- One of six posts that hold a brake's magnet body off its base plate and guide the armature between them.
- The posts stand on a 192 mm circle; an M5 screw runs through each, from the body into the plate.
- Applied, the stack of linings, disc and armature is 13.5 mm high. Lifted, the armature must have moved 0.5 mm, up to the magnet.
- Armature: mild steel, 10 mm thick, with 10.2 mm holes for the posts.
- Loads: the springs push body and plate apart with 4.2 kN in all. The armature passes on up to 140 N m, possibly through one post: 1.5 kN.
- Lining wear opens the gap; it must be possible to reset it.
- Dry, indoors. 180 a year.

Length is what matters: 13.5 + 0.5 = 14 mm, the same on all six, or the magnet body stands askew and the gap varies. The posts are turned, then ground to length as a set. When the linings wear, the same set is ground shorter.

303 stainless turns well and does not rust where the armature slides. It is also non-magnetic, so the posts do not draw flux between magnet body and armature.

The outside is 10 mm, with 0.1 mm of play a side in the armature. The 5.5 mm bore clears the M5 screw and leaves 46 mm² at the chamfered ends. A screw drawn up to 5 kN presses them with 110 MPa, and that preload is well above the 0.7 kN of spring force at each post.

The model, in OpenSCAD:

```openscad
// Brake spacer.

$fn = 96;

BRAKE_FLOOR = 5;
ARMATURE_T = 10;
LINING_T = 1.5;
BRAKE_DISC_T = 0.5;
BRAKE_PLAY = 0.25;
POST_D = 10;
BORE_R = 2.75;
CHAMFER = 0.3;

BRAKE_DISC_Z = BRAKE_FLOOR + LINING_T + BRAKE_PLAY;
ARMATURE_Z = BRAKE_DISC_Z + BRAKE_DISC_T + BRAKE_PLAY + LINING_T;
POLE_Z = ARMATURE_Z + ARMATURE_T;
POST_L = POLE_Z - BRAKE_FLOOR;
BRAKE_SPACER_SECTION = [
    [BORE_R, 0],
    [POST_D / 2 - CHAMFER, 0],
    [POST_D / 2, CHAMFER],
    [POST_D / 2, POST_L - CHAMFER],
    [POST_D / 2 - CHAMFER, POST_L],
    [BORE_R, POST_L]
];

rotate_extrude()
    polygon(BRAKE_SPACER_SECTION);
```
